Between the turning waist of a robot arm and its shoulder housing stands this piece, 1,200 times a year. With z from its foot and x forward from the waist's upright axis, it meets a deck 256 mm across, with seven M12 threads and two 10 mm dowels on a 230 mm circle, and carries the shoulder at z = 155 over x = -48 to 135 and y = -28 to 80, where the housing blocks any tool from above wherever x > 15 and y > 7; a motor 130 mm square stands beside it, centred at (66, 129). A harness rises through the middle and leaves toward -y near x = 38, z = 108, brass dust must stay out of that room, and the loads are 3 kN m of tilt and, in overruns, 9.5 kN m of twist and 41 kN pushing back on the front near x = 116, z = 116, y = -12. Two 10 mm dowels at (-8, 12) and (118, 40) place the housing. The leads of two motors leave the room through grommets in 20 mm holes, one forward at y = 22, z = 53 and one up into the housing at (10, 45). A bracket for the harness sits on the -y side, on a face at y = -100, with two M6 screws at x = 39 and 65, z = 63.

Tilt, twist and a hard blow call for a closed, tough section, so the column is a hollow sand casting in ductile iron. Its walls are mostly 10 to 12 mm thick.

The roof is 30 mm thick, because it holds the shoulder's screws. Six M12 screws come down from above. Under the housing no tool can reach, so two more go up from inside, through the open foot.

A notch clears the motor by 4 mm, and an 8 mm wall behind it keeps dust out of the cable room. On the -y side a 72 x 33 mm window lets a hand tool reach the harness; its milled frame takes a gasketed cover.

The front has a sloping face, cast into a recess, that meets the overrun blow square on. Side cores form the window, the notch and this recess. The foot flange is 19 mm thick, with milled seats for its screws.

The part in CadQuery (millimetres):

```python
"""Column. Levels count from the floor under the arm: the foot stands at z = 247 and the top at z = 402, while x and y are the brief's.
J1 is the waist's axis and J2 the shoulder's. A crush buffer is a cup on the arm that folds in an overrun."""

import math
import cadquery as cq

SHOULDER = (150, 525)  # J2: ahead of J1, above the floor
CENTRE = (0, 0)


def polar(radius, angle, about=CENTRE):
    return about[0] + radius * math.cos(math.radians(angle)), about[1] + radius * math.sin(math.radians(angle))


def bearing_to(a, b):
    return math.degrees(math.atan2(b[1] - a[1], b[0] - a[0]))


def box(u0, v0, u1, v1):
    return [(u0, v0), (u1, v0), (u1, v1), (u0, v1)]


def octagon(u0, v0, u1, v1, cut):
    return [(u0 + cut, v0), (u1 - cut, v0), (u1, v0 + cut), (u1, v1 - cut), (u1 - cut, v1), (u0 + cut, v1), (u0, v1 - cut), (u0, v0 + cut)]


def inset(corners, by):
    """The corners of an anticlockwise outline with every side moved inward."""
    moved = []
    for before, here, after in zip(corners[-1:] + corners[:-1], corners, corners[1:] + corners[:1]):
        a, b = polar(1, bearing_to(before, here) + 90), polar(1, bearing_to(here, after) + 90)
        k = by / (1 + a[0] * b[0] + a[1] * b[1])
        moved.append((here[0] + k * (a[0] + b[0]), here[1] + k * (a[1] + b[1])))
    return moved


def swung(corners, angle):
    return [polar(math.hypot(*corner), bearing_to(CENTRE, corner) + angle) for corner in corners]


def sign(side):
    return -1 if side[0] == "-" else 1


SQUEEZE = 0.2
J1_MODULE = 1.5
J1_GEAR, J1_IDLER, J1_PINION = 107, 28, 30  # teeth


def centres(a, b):
    return J1_MODULE * (a + b) / 2


PLATE = 3
BRACKET_THICK = 4
DECK = 247
CASE_D = 256
J1_MOTOR_ANGLE = 63  # where it can be lifted out past the J2 motor
J1_IDLER_AT = polar(centres(J1_GEAR, J1_IDLER), J1_MOTOR_ANGLE)
J1_MOTOR = polar(centres(J1_IDLER, J1_PINION), J1_MOTOR_ANGLE, J1_IDLER_AT)
COLUMN_FLANGE, COLUMN_TOP = 266, 402
COLUMN_PLAN = (-48, -28, 135, 80)
COLUMN_BOSS, COLUMN_BOSS_TOP = box(-64, -8, -36, 36), 392
COLUMN_PAD = -100  # face for the harness bracket
COLUMN_WALL, COLUMN_CEILING, COLUMN_FRAME = 8, 372, -62
COLUMN_COVER = box(-36, 328, 66, 376)
COLUMN_WINDOW = box(-21, 335, 51, 368)
J1_LEADS = (22, 300)
J1_LEAD_SEAT = 122
J2_LEADS = (10, 45)
GROMMET_HOLE = 20
GROMMET_D = 26
BRACKET_X = 52
BRACKET_FOOT = 296
SKIRT_TOP = 421
J2_RANGE, OVERRUN = (-100, 160), 2
CRUSH_AT = (-12, 144)
CRUSH_LENGTH = 46
LUG_AT = 22
LUG_HALF = 14
LUG_END = 4
ANVIL = 33
GASKET_SHEET = 1
GASKET = (1 - SQUEEZE) * GASKET_SHEET
TRUNK = 16
COLUMN_TIE = 324
DRAFT = 0.022  # slope of cast walls from the parting of their mould, 1.25 degrees
DOWEL_SEAT = {10: 9.97}  # the hole that keeps a dowel
DOWEL_SLIP, DOWEL_TRAVEL = 0.02, 0.6  # the piece that is set on two dowels has a hole and a slot: their width over the nominal size, and the slot's room each way
PITCH = {5: 0.8, 6: 1, 12: 1.75}
CLEARANCE = {12: 13.5}
SPOT_FACE = {12: 21}
PLANES = {"X": "YZ", "Y": "XZ", "Z": "XY"}


def workplane(side, level):
    return cq.Workplane(PLANES[side[-1]], origin=tuple(level if axis == side[-1] else 0 for axis in "XYZ"))


def travel(side, start, end):
    """The length to extrude between two levels; the XZ plane looks toward -y."""
    return start - end if side[-1] == "Y" else end - start


def rods(side, spots, d, start, end):
    """Cylinders between two levels."""
    return workplane(side, start).pushPoints(spots).circle(d / 2).extrude(travel(side, start, end))


def slab(side, corners, start, end, radius):
    return workplane(side, start).polyline(corners).close().extrude(travel(side, start, end)).edges("|" + side[-1]).fillet(radius)


def lofted(rows):
    """A body through rows (level, corners, corner radius)."""
    wires = []
    for level, corners, radius in rows:
        face = cq.Face.makeFromWires(cq.Wire.makePolygon([cq.Vector(x, y, level) for x, y in corners], close=True))
        wires.append(face.fillet2D(radius, face.Vertices()).outerWire())
    return cq.Workplane(obj=cq.Solid.makeLoft(wires, True))


class Bolts:
    """A set of socket cap screws: their heads look toward side and bear at level head; the thread is entered at level face."""

    def __init__(self, side, spots, d, length, head, face):
        self.side, self.spots, self.d = side, spots, d
        self.length, self.head, self.face = length, head, face

    def taps(self):
        pitch = PITCH[self.d]
        depth = math.ceil(self.length - abs(self.head - self.face) + 1.5 * pitch)
        end = self.face - sign(self.side) * depth
        floor = end - sign(self.side) * 2 * pitch
        core = round(self.d - pitch + 0.001, 1)
        return rods(self.side, self.spots, self.d, self.face, end).union(rods(self.side, self.spots, core, end, floor))

    def holes(self):
        return rods(self.side, self.spots, CLEARANCE[self.d], self.face, self.head)

    def seats(self, top):
        return rods(self.side, self.spots, SPOT_FACE[self.d], top, self.head)


COLUMN_SCREWS = Bolts("+Z", [polar(115, a) for a in (*range(104, 270, 33), 322)], 12, 35, COLUMN_FLANGE - 2, DECK)
BRACKET_SCREWS = Bolts("-Y", [(BRACKET_X + x, BRACKET_FOOT + 14) for x in (-13, 13)], 6, 14, COLUMN_PAD - BRACKET_THICK, COLUMN_PAD)
COLUMN_COVER_SCREWS = Bolts("-Y", inset(COLUMN_COVER, 8), 5, 12, COLUMN_FRAME - GASKET - PLATE, COLUMN_FRAME)
TURRET_SCREWS = Bolts("+Z", [*((-34, y) for y in (2, 23, 44, 65)), (48, -12), (70, -12)], 12, 35, SKIRT_TOP - 2, COLUMN_TOP)
INNER_TURRET_SCREWS = Bolts("-Z", [(64, 38), (92, 29)], 12, 45, COLUMN_CEILING + 3, COLUMN_TOP)  # up from inside the column into the J2 housing
COLUMN_DOWELS, TURRET_DOWELS = [polar(115, a) for a in (153.5, 337)], [(-8, 12), (118, 40)]


def hole_and_slot(side, spots, d, top, floor):
    """The seats for a pair of dowels: a reamed hole places the piece, and a slot in line with it keeps it from turning."""
    hole, (u, v), half = *spots, (d + DOWEL_SLIP) / 2
    slot = swung(box(-half - DOWEL_TRAVEL, -half, half + DOWEL_TRAVEL, half), bearing_to(*spots))
    return [rods(side, [hole], d + DOWEL_SLIP, top, floor), slab(side, [(u + a, v + b) for a, b in slot], top, floor, d / 2 - 0.2)]


def anvil(end):
    """The ends, outer first, of the face that a crush buffer meets behind (0) or in front (1)."""
    s = 2 * end - 1
    face = [(LUG_AT + s * (LUG_HALF + CRUSH_LENGTH), CRUSH_AT[1] + k * ANVIL / 2) for k in (1, -1)]
    return [(SHOULDER[0] + x, SHOULDER[1] + z) for x, z in swung(face, -J2_RANGE[end] - s * OVERRUN)]


def column_casting():
    x0, y0, x1, y1 = COLUMN_PLAN
    foot = [(-42, -92), (44, -92), (122, -14), (122, 40), (50, 92), (-42, 92), (-92, 40), (-92, -40)]
    waist = [(-34, -58), (62, -58), (128, -14), (128, 50), (90, 86), (-38, 86), (-64, 54), (-64, -30)]
    top = octagon(x0, y0, x1, y1, 10)
    notch = box(J1_MOTOR[0] - 69, J1_MOTOR[1] - 69, 200, 200)  # round the J1 motor
    (left, sill), _, (right, lintel), _ = COLUMN_COVER
    low, high = anvil(1)
    foot_of_anvil, brow = (polar(length, bearing_to(low, high), low) for length in (-4, 70))
    recess = [foot_of_anvil, (x1 + 9, foot_of_anvil[1]), (x1 + 9, brow[1]), brow]  # for the front crush buffer

    room = (
        lofted([(DECK - 1, inset(foot, 11), 20), (COLUMN_FLANGE, inset(foot, 13), 20), (338, inset(waist, 12), 14), (COLUMN_CEILING, inset(top, 10), 4)])
        .cut(slab("Z", inset(notch, -COLUMN_WALL), DECK - 2, COLUMN_TOP, 8 + COLUMN_WALL))
        .cut(slab("Y", inset(recess, -16), y0 - 20, LUG_END + 10, 16))
    )

    height, r = COLUMN_FLANGE - DECK, (CASE_D - 1) / 2
    flange = cq.Workplane(obj=cq.Solid.makeCone(r + DRAFT * height, r, height, cq.Vector(0, 0, DECK))).faces(">Z").edges().fillet(3)
    side_boss = (
        lofted([(COLUMN_BOSS_TOP, COLUMN_BOSS, 5), (320, inset(COLUMN_BOSS, -DRAFT * (COLUMN_BOSS_TOP - 320)), 5)])
        .faces(">Z").edges().fillet(2)
    )
    bundle = TRUNK / 2

    return (
        flange
        .union(lofted([(COLUMN_FLANGE - 4, foot, 30), (340, waist, 24), (378, inset(top, -0.6), 12), (COLUMN_TOP, top, 12)]))
        .union(slab("Y", box(BRACKET_X - 25, BRACKET_FOOT, BRACKET_X + 25, BRACKET_FOOT + 30), COLUMN_PAD, -40, 5))
        .union(slab("Y", box(left, sill - 5, right, lintel), COLUMN_FRAME - 2.5, -24, 6))
        .union(side_boss)
        .cut(room)
        .cut(slab("Y", recess, y0 - 20, LUG_END + 2, 2))
        .cut(slab("Z", notch, DECK - 1, COLUMN_TOP + 1, 8))
        .cut(slab("Y", COLUMN_WINDOW, COLUMN_FRAME - 3, -10, 8))
        # a bar across the harness, with a tongue along it for a cable tie
        .union(slab("Y", box(-bundle - 9, COLUMN_TIE - 20, -bundle, COLUMN_TIE - 8), -64, 80, 3))
        .union(slab("Z", box(-bundle - 8.5, -5, -bundle - 0.5, 5), COLUMN_TIE - 14, COLUMN_TIE + 9, 3))
    )


COLUMN_CUTS = [
    COLUMN_SCREWS.holes(),
    *hole_and_slot("Z", COLUMN_DOWELS, 10, DECK, DECK + 13),
    INNER_TURRET_SCREWS.seats(COLUMN_CEILING - 1),
    TURRET_SCREWS.taps(),
    INNER_TURRET_SCREWS.holes(),
    rods("Z", TURRET_DOWELS, DOWEL_SEAT[10], COLUMN_TOP, COLUMN_TOP - 12),
    COLUMN_SCREWS.seats(BRACKET_FOOT + 32),
    rods("Z", [J2_LEADS], GROMMET_HOLE, COLUMN_TOP, COLUMN_CEILING - 4),
    rods("Z", [(-56, y) for y in (3, 25)], 5, COLUMN_BOSS_TOP + 3, COLUMN_BOSS_TOP - 6),
    BRACKET_SCREWS.taps(),
    slab("Y", [(x, z + 11) for x, z in inset(COLUMN_COVER, -12)], COLUMN_FRAME - 2.5, COLUMN_FRAME, 10.5),
    COLUMN_COVER_SCREWS.taps(),
    rods("X", [J1_LEADS], GROMMET_D + 2, J1_LEAD_SEAT + 5, J1_LEAD_SEAT),
    rods("X", [J1_LEADS], GROMMET_HOLE, J1_LEAD_SEAT, J1_LEAD_SEAT - 16),
]

result = column_casting()
for cut in COLUMN_CUTS:
    result = result.cut(cut, clean=False)
```
